This pinion turns the nose spindle of a toy gearbox from a crown gear on a crossing shaft. Take the crown gear's axis as the datum and measure forward along the spindle.

The crown gear has 24 teeth of module 0.5, 20°, lying between 5.7 and 6.7 mm from its axis. Its pitch plane passes 2.65 mm from the spindle's centreline. The spindle is a 1.8 mm round steel shaft whose back end is at 5.2 mm; its last 3 mm are knurled. A bearing rib begins at about 9.5 mm. The spindle has to turn 2.4 times as fast as the crown gear, 94 rpm, and may see 5 mN m if the drill is held. A child pushes the pinion on by hand, from the shaft's back end. It runs dry. 300,000 a year.

A ratio of 2.4 from 24 teeth means 10 teeth. A profile shift of +0.3 puts the pitch plane at 0.5 × (5 + 0.3) = 2.65 mm, as asked, and leaves 1.1 mm of wall between bore and tooth root. Acetal runs dry against the crown gear, and moulding gives teeth and bore in one half of the tool.

The pinion is 4 mm long. Flush with the shaft's back end it covers 5.2 to 9.2 mm, so the crown's 1 mm band of teeth is inside it and the front end stays off the bearing rib.

The bore has two steps, because a tight fit over the full length would be too stiff for a child. The first 2.4 mm are 1.86 mm wide and only guide the shaft. The last 1.6 mm are 1.78 mm wide and grip the knurl. With 5 mN m at the 2.5 mm pitch radius, a tooth carries 2 N.

CAD program (build123d, mm):

```python
"""Drill pinion. z = 0 is its front end, 9.2 mm from the crown gear's axis, and z runs backward to the shaft's back end."""

import functools
import math
from build123d import *

def polar(length, angle, start=(0, 0)):
    return start[0] + length * math.cos(math.radians(angle)), start[1] + length * math.sin(math.radians(angle))


DRAFT = 1
SLIP = 0.06  # sliding seats, on the diameter
LEAD_IN = 0.3
CROWN_MODULE = 0.5
PINION_TEETH = 10
PRESSURE_ANGLE, SHIFT, BACKLASH = 20, 0.3, 0.08
ADDENDUM = 1
DEDENDUM = 1.25
DRILL_PINION_L = 4
ROUND_D = 1.8
KNURL_BORE = ROUND_D - 0.02
KNURL_GRIP_L = 1.6


def pillar(at, d, z0, z1, draft=DRAFT):
    """A round feature of diameter d at z0, narrowing toward z1 by the draft."""
    plane, height = Plane((*at, z0), x_dir=(1, 0, 0), z_dir=(0, 0, z1 - z0)), abs(z1 - z0)
    if not draft:
        return Solid.make_cylinder(d / 2, height, plane)
    return Solid.make_cone(d / 2, d / 2 - height * math.tan(math.radians(draft)), height, plane)


def bore(at, d, mouth, end, lead_in=LEAD_IN / 2):
    """A straight hole with a lead-in at its mouth."""
    return pillar(at, d, mouth, end, 0).fuse(pillar(at, d + 2 * lead_in, mouth, mouth + math.copysign(lead_in, end - mouth), 45))


def knurl_seat(at, mouth, end):
    """A hole that guides a round shaft, and is tight on its knurl at the far end only."""
    step = end + math.copysign(KNURL_GRIP_L, mouth - end)
    return bore(at, ROUND_D + SLIP, mouth, step).fuse(bore(at, KNURL_BORE, step, end, (ROUND_D + SLIP - KNURL_BORE) / 2))


@functools.cache
def teeth(count, module, shift, addendum=ADDENDUM):
    """Involute teeth, the first on +x."""
    pitch, pressure = module * count / 2, math.radians(PRESSURE_ANGLE)
    base, tip, root = pitch * math.cos(pressure), pitch + module * (addendum + shift), pitch - module * (DEDENDUM - shift)
    thickness = module * (math.pi / 2 + 2 * shift * math.tan(pressure)) - BACKLASH / 2

    def half_angle(r):
        roll = math.acos(base / max(r, base))
        return math.degrees(thickness / 2 / pitch + math.tan(pressure) - pressure - math.tan(roll) + roll)

    foot = max(base, root + module / 4)
    flank, step, edges = (foot, (foot + tip) / 2, tip), 360 / count, []
    for angle in (step * k for k in range(count)):
        rising, falling = ([polar(r, angle + side * half_angle(r)) for r in flank] for side in (-1, 1))
        floor = polar(root, angle + step / 2)
        edges += [Edge.make_three_point_arc(*rising), Edge.make_line(rising[2], falling[2]), Edge.make_three_point_arc(*falling[::-1]),
                  Edge.make_three_point_arc(falling[0], floor, polar(foot, angle + step - half_angle(foot)))]
    return Face(Wire(edges))


with BuildPart() as pinion:
    extrude(teeth(PINION_TEETH, CROWN_MODULE, SHIFT), DRILL_PINION_L)
    add(knurl_seat((0, 0), 0, DRILL_PINION_L), mode=Mode.SUBTRACT)

result = pinion.part
```
